Once a scooter owner has set the spring collar on the shock absorber, something must stop it from creeping. That is this part's job: it is run up against the collar's back and jammed there.

Both sit on the body's M36 x 1.5 male thread. Take the collar's back as datum. With the collar at its highest setting, the top cap's rim is only 6.5 mm away, and the ring must still be able to back off and free the collar. Nothing limits it outward before 80 mm diameter.

The owner's hook spanner fits 55 mm rims; its tooth is 3 mm thick and 6.5 mm wide at the root, and it can deliver 18 Nm. The neighbouring collar is cut from a notched 55 mm aluminium extrusion. The ring sees vibration, salt and mud. Yearly need: 20,000.

The gap to the cap decides the thickness. At 5.5 mm the ring has 1 mm left to back off, two thirds of a turn on this pitch, which is plenty to release the jam.

I cut it from the collar's own extrusion, so it needs no new stock and no milling. That gives a 55 mm rim with eight notches, 7 mm wide and 3.5 mm deep. The spanner's 3 mm tooth fits within the ring's thickness and can turn it without catching the collar. The ring is turned, threaded and anodised.

Chamfers of 0.5 mm leave 4.5 mm of full thread, three turns. With ordinary friction and the collar held still, 18 Nm clamps with about 18 / (0.2 × 0.036) = 2,500 N, and the thread sees about 10 MPa in shear. The outer edge away from the collar has a 1.5 mm bevel.

CAD program (FreeCAD, mm):

```python
"""Lock ring."""

import FreeCAD as App
import Part
from FreeCAD import Vector

EDGE = 0.5  # usual chamfer
RING_M = 36
RING_D, NOTCHES, NOTCH_W, NOTCH_DEEP, NOTCH_R = 55, 8, 7, 3.5, 0.5
LOCK_H = 5.5
LOCK_BEVEL = 1.5


def wall(d, z0, z1, first=EDGE, last=EDGE):
    """A diameter from z0 to z1 with a chamfer at each end; a bore's chamfers are negative."""
    return [
        Vector(d / 2 - first, 0, z0),
        Vector(d / 2, 0, z0 + abs(first)),
        Vector(d / 2, 0, z1 - abs(last)),
        Vector(d / 2 - last, 0, z1),
    ]


def turned(outside, bore):
    """An outline revolved about Z round a bore."""
    outline = Part.makePolygon(outside + bore[::-1] + outside[:1])
    return Part.Face(outline).revolve(Vector(0, 0, 0), Vector(0, 0, 1), 360)


def notches(height):
    notch = Part.makeBox(
        2 * NOTCH_DEEP, NOTCH_W, height, Vector(RING_D / 2 - NOTCH_DEEP, -NOTCH_W / 2, 0)
    )
    upright = [e for e in notch.Edges if abs(e.tangentAt(e.FirstParameter).z) > 0.9]
    notch = notch.makeFillet(NOTCH_R, upright)
    return [
        notch.rotated(Vector(0, 0, 0), Vector(0, 0, 1), i * 360 / NOTCHES)
        for i in range(NOTCHES)
    ]


LOCK_OUTSIDE = wall(RING_D, 0, LOCK_H, last=LOCK_BEVEL)

result = turned(LOCK_OUTSIDE, wall(RING_M, 0, LOCK_H, -EDGE, -EDGE)).cut(notches(LOCK_H))
Part.show(result)
```
